- Cross-member of a small welded frame that holds a calibration target in front of a robot's tool flange.
- It ties two parallel legs: 30 mm square steel tube with 2 mm walls and 4 mm outer corner radii, 218 mm apart between centres.
- The legs are welded to a plate at one end and to a foot bar at the other, 474 mm away. Foot and target weigh 1.7 kg.
- The rung stands 105 mm from the flange and must stop the legs from racking sideways.
- Workshop air; the frame gets knocked in handling.
- 400 a year.

Between the legs' inner faces there are 218 − 30 = 188 mm, and that is the rung's length. Both ends meet flat faces, so square saw cuts are enough.

It is S235 rectangular tube, 20 × 30 mm with 2 mm walls, which welds readily to the legs. The 30 mm side runs along the legs. Racking bends the rung in that plane, so this is the stiffer way round.

The 20 mm side runs across them. Each leg has a flat only 30 − 2 × 4 = 22 mm wide between its corner radii, so a 20 mm rung lands wholly on it and leaves no gap to fill. With 1.7 kg to hold, stiffness during handling matters more than strength.

CAD program (FreeCAD, mm):

```python
"""Frame rung, drawn along z from one leg's inner face; y runs along the legs, away from the flange.

The origin is on the rung's centre line, 105 mm from the flange. LEGS gives the legs' centres as seen facing the flange, not in the rung's own x and y.
"""

import FreeCAD as App
import Part
from FreeCAD import Vector

FRAME_TUBE = 30
FRAME_WALL = 2
FRAME_BACK = 119
LEGS = [(-109, FRAME_BACK), (109, FRAME_BACK)]
RUNG_SECTION = (20, 30)
RUNG_LENGTH = LEGS[1][0] - LEGS[0][0] - FRAME_TUBE


def rounded_bar(width, height, length, radius):
    bar = Part.makeBox(width, height, length, Vector(-width / 2, -height / 2, 0))
    corners = [e for e in bar.Edges if abs(e.CenterOfMass.z - length / 2) < 1e-6]
    return bar.makeFillet(radius, corners)


def box_tube(width, height, length):
    outer = rounded_bar(width, height, length, 2 * FRAME_WALL)
    inner = rounded_bar(width - 2 * FRAME_WALL, height - 2 * FRAME_WALL, length, FRAME_WALL)
    return outer.cut(inner)


result = box_tube(*RUNG_SECTION, RUNG_LENGTH)
Part.show(result)
```
